Three belt-driven servo motors in a robot slide on slotted steel plates, and each needs a fixed point from which an M8 × 35 screw can push the motor away from the driven pulley. The screw bears on the edge of a 12 mm thick plate that lies on the slotted one and moves with the motor. In its working position that edge lies 14 mm from the near face of the fixed point. It comes 12 mm closer when the belt is slackened, and moves 3 mm away for take-up. The push is about 2 kN. Allow for 180 pieces a year.

What is wanted is a small anvil with a thread, solid enough to weld down. A piece of S355 flat bar, sawn to 14 × 40 × 18 mm, drilled and tapped, gives that on the same steel as the plates it joins.

The M8 thread runs through the 14 mm thickness, 1.75 diameters, and carries 2 kN easily. Its axis lies 8 mm above the slotted plate. The 8 mm screw then spans 4 to 12 mm in height and bears wholly on the edge of the 12 mm plate.

That low axis also keeps the tipping moment down to 2,000 × 0.008 = 16 N m. The foot is welded with 3 mm fillets, in one run round its two 14 mm ends and its outer 40 mm side. The side toward the motor stays bare, since the slackened plate comes within 2 mm of it. The two ends alone would take the tipping at 16,000 / (2 × 2.1 × 14² / 6) = 117 MPa, about half of what such a weld bears. The 18 mm height leaves 6 mm of metal above the thread.

The model, in CadQuery:

```python
"""Jack block."""

import cadquery as cq

JACK_BLOCK = (14, 40, 18)
JACK_RISE = 8

t, w, h = JACK_BLOCK
result = (
    cq.Workplane("XY")
    .box(t, w, h, centered=(False, True, False))
    .faces(">X")
    .workplane(origin=(t, 0, JACK_RISE))
    .hole(8)
)
```
